Inner arm of a folding crane. x runs from the column axis; heights count from the arm's centre line.

- Two side plates, 88 mm apart, grip 29.8 mm bosses through the arm at x = 160, 297 and 715, heights ±40.
- Elbow hub: upright, 110 mm diameter, x = 1,400, heights -76 to +83; welded on.
- Room: pivot housing to x = 58; spacers and post from 72 mm above and below.
- A 7 mm cable runs inside. M16 fittings: top, x = 100, 20 mm to the right; underside, x = 1,145. Hand access: right side, x = 1,197, height -29, cover on two M5 screws 72 mm apart.
- Threads: M6 for buffers, both sides, x = 1,281, height +33; M6 earth, underside, x = 1,095.
- Overload test at the hub: 3.1 kN down and 4.0 kN m, bending or twisting as the elbow folds.
- 150 a year.

The same 4.0 kN m bends the arm when the crane is straight and twists it when the elbow is folded. A closed section does both and also hides the cable. S355 tube of 140 x 80 x 6 mm fits the room and leaves 4 mm to each side plate, so only the bosses touch them.

The worst section is at x = 715, where four boss holes cut the side walls. The moment there is 4.0 + 3.1 x 0.685 = 6.1 kN m. With the holes counted as open that gives about 90 MPa. When the elbow is folded, twisting gives 34 MPa of shear in the uncut walls. At x = 715 the open holes leave 74 of each side wall's 134 mm, and the shear there is about 61 MPa, against the 205 MPa at which S355 yields in shear.

The tube is sawn from x = 62 to 1,356.5 and its end is milled to a 55.1 mm radius, so the top and bottom walls fit round the hub for welding and the side walls just meet it.

The hand hole is 40 mm and only in one wall. All holes are drilled, and the fittings' threads are cut straight into the 6 mm wall.

The part in CadQuery (millimetres):

```python
"""Main arm."""

import cadquery as cq

MAIN_L = 1400
ARM_EARTH_OFF = 50
TUBE_W, TUBE_WALL, TUBE_R = 80, 6, 12
MAIN_H, MAIN_Z, MAIN_START = 140, 115, 62
BOSS_HOLE = 30
ARM_BOLTS = [(x, MAIN_Z + z) for x in (160, 297, 715) for z in (-40, 40)]
HUB_D = 110
COPE_D = HUB_D + 0.2
MAIN_END = MAIN_L - 43.5  # the side walls just meet the hub
BUFFER_X = MAIN_L - 119
BUFFER_Z = 148
HATCH_X = 1197
HATCH_Z = 86
HATCH_SCREWS = 72
HAND_HOLE = 40
ARM_GLAND = (100, -20)
MAIN_GLAND_X = 1145


def box_tube(height, start, end):
    """Rectangular hollow section along x."""
    section = cq.Workplane("YZ", origin=(start, 0, 0))
    outer = section.rect(TUBE_W, height).extrude(end - start).edges("|X").fillet(TUBE_R)
    inner = (
        section.rect(TUBE_W - 2 * TUBE_WALL, height - 2 * TUBE_WALL)
        .extrude(end - start)
        .edges("|X")
        .fillet(TUBE_R - TUBE_WALL)
    )
    return outer.cut(inner)


MAIN_EARTH_X = MAIN_GLAND_X - ARM_EARTH_OFF
DRILL = TUBE_WALL + 2

# coped to the hub
hub = cq.Workplane("XY", origin=(MAIN_L, 0, -MAIN_H / 2)).circle(COPE_D / 2).extrude(MAIN_H)
arm = box_tube(MAIN_H, MAIN_START, MAIN_END).cut(hub)

# through both side walls
arm = (
    arm.copyWorkplane(cq.Workplane("XZ", origin=(0, TUBE_W / 2, 0)))
    .pushPoints([(x, z - MAIN_Z) for x, z in ARM_BOLTS])
    .circle(BOSS_HOLE / 2)
    .cutBlind(TUBE_W)
    .pushPoints([(BUFFER_X, BUFFER_Z - MAIN_Z)])
    .circle(6 / 2)
    .cutBlind(TUBE_W)
)

# hatch, in the right wall only
arm = (
    arm.copyWorkplane(cq.Workplane("XZ", origin=(0, -TUBE_W / 2, 0)))
    .pushPoints([(HATCH_X, HATCH_Z - MAIN_Z)])
    .circle(HAND_HOLE / 2)
    .cutBlind(-DRILL)
    .pushPoints([(HATCH_X + s * HATCH_SCREWS / 2, HATCH_Z - MAIN_Z) for s in (-1, 1)])
    .circle(5 / 2)
    .cutBlind(-DRILL)
)

# cable gland in the top wall
arm = (
    arm.copyWorkplane(cq.Workplane("XY", origin=(0, 0, MAIN_H / 2)))
    .pushPoints([ARM_GLAND])
    .circle(16 / 2)
    .cutBlind(-DRILL)
)

# cable gland and earth screw in the bottom wall
arm = (
    arm.copyWorkplane(cq.Workplane("XY", origin=(0, 0, -MAIN_H / 2)))
    .pushPoints([(MAIN_GLAND_X, 0)])
    .circle(16 / 2)
    .cutBlind(DRILL)
    .pushPoints([(MAIN_EARTH_X, 0)])
    .circle(6 / 2)
    .cutBlind(DRILL)
)

result = arm
```
